A pipette's volume wheel is moulded in PVDF. This part sits in it and grips the sleeve that drives the plunger rod, and lets go of it for recalibration.

- The wheel has a round pocket, 12.92 mm across and 6 mm deep, open at the top. The part must stay in it for good and never turn in it.
- The sleeve is stainless, 6.96 mm across, and runs through the centre. Released, it must turn freely; gripped, it must hold 30 N·mm.
- The grip comes from an M3 x 5 set screw, worked with a 1.5 mm key through a 3.3 mm radial hole in the wheel, 3 mm above the pocket's floor. The screw must not stand out beyond 9.4 mm from the axis.
- The screw is slackened and tightened at every calibration, over years.
- The wheel must not be strained by the tightened screw, since it is steamed at 121 °C.
- One per pipette, 5,000 a year.

A screw tightened again and again needs a metal thread: in the PVDF wheel itself it would strip, or creep loose in the autoclave. So the thread is in a ring of 303 stainless, turned from bar, reamed, and cross-drilled and tapped in a jig.

The closed ring takes the whole clamping force. The screw pushes the sleeve against the far side of the bore, and the plastic around it feels nothing. Holding 30 N·mm at 3.48 mm radius takes 8.6 N of friction. With two contacts at 0.15 that is 8.6 / 0.3 = 29 N of thrust, easy for an M3.

The bore is 7.00 mm, so the released sleeve turns with 0.04 mm of play. The outside is 13 mm and knurled, pressed 0.08 mm into the pocket. That leaves a wall of 3 mm, or six turns of thread. The 5 mm screw then ends 8.5 mm from the axis, inside the wheel's rim. At 121 °C the PVDF pocket grows about 0.15 mm more than the steel, so the press goes slack until the wheel cools. The screw's outer 2 mm, which stand in the wheel's hole, then keep the ring from lifting out or turning by more than the hole's play, so the screw must be in place whenever the wheel is steamed. The ring is 6 mm high, which fills the pocket and leaves 1.5 mm of metal above and below the hole.

The part in build123d (millimetres):

```python
"""Calibration clamp."""

from functools import cache
from build123d import *

CLAMP_D = 13
CLAMP_BORE = 7
CLAMP_H = 6
CLAMP_SCREW = 3


@cache
def make_calibration_clamp():  # knurled outside, to press into the wheel; the set screw's hole is on the +Y side
    with BuildPart() as clamp:
        Cylinder(CLAMP_D / 2, CLAMP_H, align=(Align.CENTER, Align.CENTER, Align.MIN))
        Hole(CLAMP_BORE / 2)
        with BuildSketch(Plane.XZ), Locations((0, CLAMP_H / 2)):
            Circle(CLAMP_SCREW / 2)
        extrude(amount=-CLAMP_D, mode=Mode.SUBTRACT)
    return clamp.part


result = make_calibration_clamp()
```
